Two small blocks hold a worm between them. This part closes the space underneath and ties the blocks together.

- Datum: below the middle of the worm, on the blocks' undersides; x along the worm, y back
- Blocks: x −36 to −24 and x 26 to 35, both from y −12 to 17; the left one's lower front edge is chamfered by 7 mm
- M3 threads in the blocks: x −30 and 30.5, y 12
- A mounting plate stands behind, at y 17
- The worm, 16 mm long and 11 mm across, must be greased in place from below
- Load: 44 N of worm thrust, twice that at starting, pushes the right-hand block either way along x
- A ribbon cable comes down close in front, past the corner at the −36 end, and hangs close below, so that corner must be cut back and no screw heads may stand out
- 10 a year, in a dry room

A flat plate does this. It covers both blocks from end to end, 71 x 29 mm, and stops at the mounting plate.

The thrust of 44 N is small, so the screw heads set the thickness. A countersunk M3 head is about 2 mm deep; in 4 mm plate it lies flush and still has solid metal under it. I mill the part from 6061-T6, outline, window and countersinks together.

The window is 28 x 18 mm with 3.5 mm corners. It leaves 6 mm beyond each end of the worm's thread and 2.5 mm or more beside it, enough for a brush or a grease nozzle. In front of it a 4 mm strip remains, behind it one of 7 mm. Both screws stand in line with the rear strip, so that one takes the thrust: 88 N at starting on 7 x 4 mm is about 3 MPa. The pull runs 1.5 mm off the strip's middle and 2 mm above it, and with that bending it is still under 20 MPa; 6061-T6 yields at about 275 MPa.

The front corner on the side of the −36 end is cut off by 15 mm, to give the ribbon cable room.

CAD program (CadQuery, mm):

```python
"""Worm floor."""

import cadquery as cq

PLATE = 15  # here only the size of the cut corner
CLEAR = {2: 2.4, 3: 3.4, 4: 4.5, 5: 5.5, 6: 6.6}
BEAM_Y = 188
HEAD_T = 20
HUB_PLATE_T = 10
HUB_Y = 96
HUB_L = 32
WHEEL_W = 8
WHEEL_BOSS_L = 9
BLOCK_FRONT = 129
WORM_BLOCK_X = 35
WORM_BLOCK_T = 9
MOTOR_BLOCK_X = -36
MOTOR_BLOCK_T = 12
WORM_FLOOR_T, WORM_FLOOR_SCREW_Y, WORM_WINDOW, WORM_WINDOW_R = 4, 153, (28, 18), 3.5
SCREW_D = 3  # ISO10642

HUB_PLATE_Y = BEAM_Y - HEAD_T - HUB_PLATE_T
WORM_Y = HUB_Y + HUB_L + WHEEL_BOSS_L + WHEEL_W / 2

BLOCK_MIDDLES = (WORM_BLOCK_X - WORM_BLOCK_T / 2, MOTOR_BLOCK_X + MOTOR_BLOCK_T / 2)

front, back = BLOCK_FRONT - WORM_Y, HUB_PLATE_Y - WORM_Y
window = cq.Sketch().rect(*WORM_WINDOW).vertices().fillet(WORM_WINDOW_R)

floor = (
    cq.Workplane("XY", origin=(MOTOR_BLOCK_X, front, -WORM_FLOOR_T))
    .box(WORM_BLOCK_X - MOTOR_BLOCK_X, back - front, WORM_FLOOR_T, centered=False)
    .edges("<XY")
    .chamfer(PLATE)
    # to grease the worm
    .copyWorkplane(cq.Workplane("XY", origin=(0, 1, 0)))
    .placeSketch(window)
    .cutBlind(-WORM_FLOOR_T)
    # the screws' heads sink into the underside
    .faces("<Z")
    .workplane(origin=(0, WORM_FLOOR_SCREW_Y - WORM_Y, -WORM_FLOOR_T))
    .pushPoints([(x, 0) for x in BLOCK_MIDDLES])
    .cskHole(CLEAR[SCREW_D], 2 * 1.12 * SCREW_D, 90)
)

result = floor
```
